At each end of a belt-driven slide a pulley turns in a housing made of two halves that meet at the belt's middle plane; design the half. Measured from that plane and the pulley's axis, the pulley reaches 11 mm and the belt 10 mm to the side, and the belt's back runs at 24.5 mm radius. A 6005 bearing (47 × 12 mm) lies from 12.5 to 24.5 mm and must be kept from moving outward.

The slide's end plate stands 50 mm from the axis. Its two M6 screws enter 20 mm from the middle plane, 14 mm above and below the axis. The belt pulls the pulley toward that plate with 500 N, shared by both halves. On one half a motor housing bears 28 mm out, with a 1.5 mm pilot in the 47 mm bore and four M4 screws on a 43 mm square. The bench lies 29 mm below the axis. 8,000 a year.

One shape serves all four places, so every half has the motor's M4 threads although only one uses them. It is milled from a 6061-T6 block in three set-ups and anodised.

The block is 78 × 56 × 28 mm and clears the bench by 1 mm. A pocket 12 mm deep and 51 mm wide, open toward the end plate, gives the belt's back 1 mm of air. That leaves walls of about 2.5 mm above and below. They carry little, because the bearing sits in the solid 16 mm beside the pocket, where the M6 threads also are. The belt's pull presses the case against the end plate, so the screws need not carry it.

The 47 mm seat is bored right through, and a circlip groove at 24.5 mm stops the bearing. The groove ends at 26.35 mm, clear of the motor's pilot. Two 4 mm dowel holes in the outer corners line up the halves.

The model, in build123d:

```python
"""Pulley case. Half a pulley housing; z = 0 is the belt's middle."""

import math
from typing import NamedTuple
from build123d import *

BEARINGS = {"6801": (12, 21, 5, 14.9), "6802": (15, 24, 5, 17.9), "6001": (12, 28, 8, 17.1), "6005": (25, 47, 12, 32)}
LEAD_IN = 0.4
RAIL_L = 1300
END_PLATE = 20
PULLEY_X = 720
PULLEY_TEETH = 18
BELT_PITCH = 8
BELT_BACK = 1.6
PITCH_R = PULLEY_TEETH * BELT_PITCH / (2 * math.pi)
CASE_H, CASE_HALF, CASE_SCREWS = 56, 28, 43
CASE_IN = PULLEY_X - RAIL_L / 2 - END_PLATE
CASE_ROOM = 12
X = Vector(1, 0, 0)
Z = Vector(0, 0, 1)
PITCH = {2: 0.4, 2.5: 0.45, 3: 0.5, 4: 0.7, 5: 0.8, 6: 1, 8: 1.25}


class Holes(NamedTuple):
    """Like holes. places: (mouth, way into the piece). thread: its depth, if d is a thread's size."""
    places: list
    d: float
    depth: float
    thread: float = 0
    sink: float = 0  # countersink's diameter
    counter: tuple = ()  # counterbore's diameter and depth
    reamed: bool = False
    fine: float = 0  # pitch of a fine thread

    @property
    def core(self):
        """The drill's diameter."""
        if not self.thread:
            return round(self.d - 0.2, 1) if self.reamed else self.d
        size = self.d - (self.fine or PITCH[self.d])
        return round(size + 0.001, 2 if size < 3 else 1)

    @property
    def drilled(self):
        return self.depth + 0.6 * self.reamed


def on_corners(long, wide, z, way):
    return [(Vector(i * long / 2, j * wide / 2, z), way) for i in (-1, 1) for j in (-1, 1)]


def tapped(places, size, depth, **more):
    """Threads, drilled three pitches deeper than they are cut."""
    return Holes(places, size, depth + 3 * (more.get("fine") or PITCH[size]), depth, **more)


def outline(corners, plane=Plane.XZ):
    """A closed sketch through corners; a third number is that corner's radius."""
    with BuildSketch(plane) as sketch:
        Polygon(*[c[:2] for c in corners], align=None)
        for c in corners:
            if len(c) > 2:
                fillet(sketch.vertices().sort_by_distance((c[0], c[1], 0))[0], c[2])
    return sketch.sketch


def turned(corners):
    """A half section of (radius, z), revolved about z."""
    with BuildPart() as body:
        revolve(outline(corners), Axis.Z)
    return body.part


def ring_section(bore, outside, z0, z1, edge=0.0):
    a, b = bore / 2, outside / 2
    if not edge:
        return [(a, z0), (b, z0), (b, z1), (a, z1)]
    return [(a, z0 + edge), (a + edge, z0), (b - edge, z0), (b, z0 + edge), (b, z1 - edge), (b - edge, z1), (a + edge, z1), (a, z1 - edge)]


def drill(*patterns):
    """Cuts the holes out of the part that is being built."""
    for h in patterns:
        r = h.d / 2
        if h.counter:
            mouth = [(h.counter[0] / 2, -0.2), (h.counter[0] / 2, h.counter[1]), (r, h.counter[1])]
        elif h.sink:
            mouth = [(h.sink / 2 + 0.2, -0.2), (r, h.sink / 2 - r)]
        else:
            mouth = [(r, -0.2)]
        full = h.thread or h.depth + 0.5 * h.reamed
        floor = [(r, full), (h.core / 2, full), (h.core / 2, h.drilled)] if h.core < h.d else [(r, full)]
        tool = turned([(0, -0.2), *mouth, *floor, (0, h.drilled)])
        add([Plane(at, z_dir=way).location * tool.solid() for at, way in h.places], mode=Mode.SUBTRACT, clean=False)


def seat(diameter, mouth, floor):
    """A bore from z = mouth to z = floor, with its lead-in."""
    r, way = diameter / 2, math.copysign(1, floor - mouth)
    return turned([(0, mouth - way), (r + LEAD_IN, mouth - way), (r + LEAD_IN, mouth), (r, mouth + way * LEAD_IN), (r, floor), (0, floor)])


CASE_GROOVE = (49.5, CASE_ROOM + 12.5, 1.85)  # DIN 472 47 x 1.75: diameter, lower flank, width
CASE_POCKET = 2 * (PITCH_R + BELT_BACK + 1)


def pulley_case_holes():
    corner = CASE_H / 2 - 5.5
    return {"face": tapped(on_corners(CASE_SCREWS, CASE_SCREWS, CASE_HALF, -Z), 4, 9),
            "dowels": Holes([(Vector(corner, side * corner, 0), Z) for side in (-1, 1)], 4, 6.5, sink=4.6, reamed=True),
            "plate": tapped([(Vector(-CASE_IN, side * 14, (CASE_ROOM + CASE_HALF) / 2), X) for side in (-1, 1)], 6, 14)}


with BuildPart() as case:
    extrude(outline([(-CASE_IN, -CASE_H / 2), (CASE_H / 2, -CASE_H / 2, 4), (CASE_H / 2, CASE_H / 2, 4), (-CASE_IN, CASE_H / 2)], Plane.XY), amount=CASE_HALF)
    with BuildSketch():
        SlotCenterPoint((-CASE_IN / 2, 0), (0, 0), CASE_POCKET)
    extrude(amount=CASE_ROOM, mode=Mode.SUBTRACT)
    add(seat(BEARINGS["6005"][1], CASE_HALF, 0), mode=Mode.SUBTRACT)
    revolve(outline(ring_section(0, CASE_GROOVE[0], CASE_GROOVE[1], CASE_GROOVE[1] + CASE_GROOVE[2])), Axis.Z, mode=Mode.SUBTRACT)
    drill(*pulley_case_holes().values())

result = case.part
```
